A folding riser has a lower and an upper arm, each with a levelling link beside it. All four meet at a knuckle made of two equal side plates, which hold the turned bosses for the pins.

- Datum: the lower arm's pin; y to the rear, z up.
- Lower arm (0, 0), boss 140 mm in diameter. Lower link (160, 200), boss 124 mm.
- Upper arm (222, 526), boss 140 mm. Upper link (602, 326), boss 124 mm.
- Hoses run between the plates, up to 58 mm from the middle plane. The links start 80 mm from it.
- Load: the boom's moment puts up to 270 kN on each pin, in opposite directions on arm and link, about 0.22 m apart. The two plates share it.
- Outdoors.
- Four plates a year.

The plate has to hold four bosses in exact relation and pass a couple from the upper pair to the lower. Per plate that is 135 kN × 0.22 m = 30 kN·m.

I cut it from 15 mm S355, which fits the 22 mm between hoses and links. The outline is a band drawn round three discs: 100 mm radius at the lower arm, 95 mm at the upper link and 86 mm at the upper arm. The lower link's boss falls inside it. Even a section only 400 mm deep would see 30 × 10⁶ / (15 × 400² / 6) = 75 MPa, and the plate is wider than that between the pairs.

The boss holes are 0.4 mm over size, so the bosses slip in for welding. A 110 mm hole pierces the middle. It stays open and a hand fits in, so breaking only the outline's edges would leave this hole's sharp. They are broken by 0.3 mm on both sides too, before the plate is painted. The boss holes get the same break, which also leads the bosses in. Laser cutting places all the holes in one setting, so both plates match.

CAD program (OpenSCAD, mm):

```openscad
// Elbow plate. y runs from the machine's slewing axis and z from the ground: the lower arm's pin lies at y = -1092.4, z = 1354.3.

$fn = 180;

function polar(radius, angle, centre = [0, 0]) = centre + radius * [cos(angle), sin(angle)];

BOOM_BOSS_SIZE = 124;
LONG_BOSS_SIZE = 140;
EDGE_BREAK = 0.3;  // on the cut edges that a hand meets
ARM = 2000;
LOWER_ANGLE = 5;
FOOT = [900, 1180];
// from each arm to its links, and from the lower arm to the upper
LOWER_OFFSET = [160, 200];
UPPER_OFFSET = [380, -200];
KNUCKLE_RISE = [222, 526];
ELBOW_LOW = polar(ARM, 180 - LOWER_ANGLE, FOOT);
ELBOW_HIGH = ELBOW_LOW + KNUCKLE_RISE;
CHEEK_X = [60, 75];
thickness = CHEEK_X[1] - CHEEK_X[0];
links = [ELBOW_LOW + LOWER_OFFSET, ELBOW_HIGH + UPPER_OFFSET];
eps = 0.01;

// A disc with both of its edges broken.
module disc(r, at) {
    translate(at)
        rotate_extrude()
            polygon([
                [0, 0],
                [r - EDGE_BREAK, 0],
                [r, EDGE_BREAK],
                [r, thickness - EDGE_BREAK],
                [r - EDGE_BREAK, thickness],
                [0, thickness]
            ]);
}

// Cutters for round holes through the plate, with both edges broken.
module holes(d, spots) {
    r = d / 2;
    flare = r + EDGE_BREAK + eps;
    for (spot = spots)
        translate(spot)
            rotate_extrude()
                polygon([
                    [0, -eps],
                    [flare, -eps],
                    [r, EDGE_BREAK],
                    [r, thickness - EDGE_BREAK],
                    [flare, thickness + eps],
                    [0, thickness + eps]
                ]);
}

module elbow_plate() {
    // drawn in y, z and laid along x
    rotate([90, 0, 90])
        difference() {
            hull() {
                disc(100, ELBOW_LOW);
                disc(95, links[1]);
                disc(86, ELBOW_HIGH);
            }
            holes(LONG_BOSS_SIZE + 0.4, [ELBOW_LOW, ELBOW_HIGH]);
            holes(BOOM_BOSS_SIZE + 0.4, links);
            holes(110, [[-730, 1700]]);
        }
}

elbow_plate();
```
